On the rear of a printer's moving bridge, a 42.3 mm square stepper (pilot 22 mm, four M3 on a 31 mm square, 0.37 kg) drives a belt 13 mm in front of the bridge's rear face. Measured from the motor's axis, x right as seen from the printer's front and z up, that face begins at x -20 and offers M3 threads at (-15, 25), (-15, -26) and (-3, -26); a home switch with holes at x 7.9, z -36.7 and -46.2 must lie in the plane of the face, and a drag chain's bracket needs M3 threads from above at x 29, z -37, 18 and 28 mm behind it. The belt pulls with up to 50 N, the motor warms by 24 K in a room at 25 °C, and the shop makes 150 a year without moulds.

Motor, switch and chain all need a place on one face, so a single plate carries them. The motor reaches about 50 °C, which ABS stands, and printing makes the shelf and boss in one piece.

The plate is 5 mm thick. The motor's screws are countersunk from the front, because that side lies flat on the bridge. The belt's 50 N, 13 mm ahead, makes 650 N mm, which pulls the most loaded of the three mounting screws with about 33 N. These screws sit just outside the motor's square, so a key reaches them with the motor in place.

Below the motor a 10 mm wide boss thickens the plate to 8 mm, to give the switch's screws enough depth. A 6 mm shelf reaches 36 mm back for the chain, with heat-set inserts. The plate prints on its front with the shelf standing up, and needs no support: the shelf's right edge runs out 15 mm in 15 mm of height, which is 45° from upright, the usual limit. With that edge's outer corner only 10 mm behind the front, it would lean 56° and need support.

The part in CadQuery (millimetres):

```python
"""X motor plate. x runs right as seen from the printer's front, y backward from the bridge's rear face, z up; the motor's axis is at x = 9, z = 23."""

import cadquery as cq

M3_HOLE = 3.4
FLAT_HEADS = {3: (6.72, 2), 5: (11.2, 3), 8: (17.92, 5)}  # ISO 10642: head, key
MOTOR_PITCH = 31
MOTOR_PILOT = 22
SWITCH_PITCH = 9.5
SWITCH_TIP = 8.9
SWITCH_PRESS = 0.8
TOWER_X = 164
TOWER_Y = 101.5
BRIDGE_Z = 195
ARM_BACK = 88.5
X_MOTOR_X = 9
X_MOTOR_Z = 23
X_PLATE_T = 5
X_PLATE_SCREWS = [(-6, 48), (-6, -3), (6, -3)]
CARRIAGE_X = 44
CARRIAGE_W = 70
X_RANGE = [-148, 51]
LEFT_STOP = CARRIAGE_X - CARRIAGE_W / 2 + X_RANGE[0] + TOWER_X
X_SWITCH_X, X_SWITCH_Z = LEFT_STOP + SWITCH_PRESS - SWITCH_TIP, -18.5
BRACKET_FACE = 8
NARROW = (20, 25, 12, 10)  # pitch, width, bracket's screws from the pin, their pitch
X_CHAIN_START = (-114, 213, 189)

# the chain bracket's two screws, in the plate's frame
chain_x = X_CHAIN_START[0] - NARROW[2] + TOWER_X
chain_y = X_CHAIN_START[1] - TOWER_Y - ARM_BACK
chain = [(chain_x, chain_y + side * NARROW[3] / 2) for side in (-1, 1)]
level, reach = X_CHAIN_START[2] - BRACKET_FACE - BRIDGE_Z, 46

plate = (
    cq.Workplane("XZ")
    .polyline([(-13, -9), (8, -9), (8, -29), (31, -29), (31, 53), (-13, 53)])
    .close()
    .extrude(-X_PLATE_T)
    .edges("|Y")
    .fillet(3)
)
switch_block = cq.Workplane("XY").box(10, 8, 19, centered=False).translate((12, 0, -28))

# shelf for the X chain; its right edge leans 45 degrees, which prints without support
shelf = (
    cq.Workplane("XY", origin=(0, 0, level - 6))
    .polyline([(22, 0), (31, 0), (reach, 15), (reach, 36), (30, 36), (22, 8)])
    .close()
    .extrude(6)
    .edges("|Z and >Y")
    .fillet(3)
)
plate = plate.union(switch_block).union(shelf)

# motor's pilot and countersunk screws
plate = (
    plate.copyWorkplane(cq.Workplane("XZ", origin=(X_MOTOR_X, 0, X_MOTOR_Z)))
    .pushPoints([(0, 0)])
    .hole(MOTOR_PILOT + 0.4)
    .rarray(MOTOR_PITCH, MOTOR_PITCH, 2, 2)
    .cskHole(M3_HOLE, FLAT_HEADS[3][0], 90)
)

# plate's screws and the limit switch's
plate = (
    plate.copyWorkplane(cq.Workplane("XZ"))
    .pushPoints(X_PLATE_SCREWS)
    .hole(M3_HOLE)
    .pushPoints([(X_SWITCH_X, X_SWITCH_Z + k * SWITCH_PITCH / 2) for k in (-1, 1)])
    .hole(1.7)
)

# heat-set inserts for the chain's bracket
result = (
    plate.copyWorkplane(cq.Workplane("XY", origin=(0, 0, level)))
    .pushPoints(chain)
    .hole(3 + 1, 6)
)
```
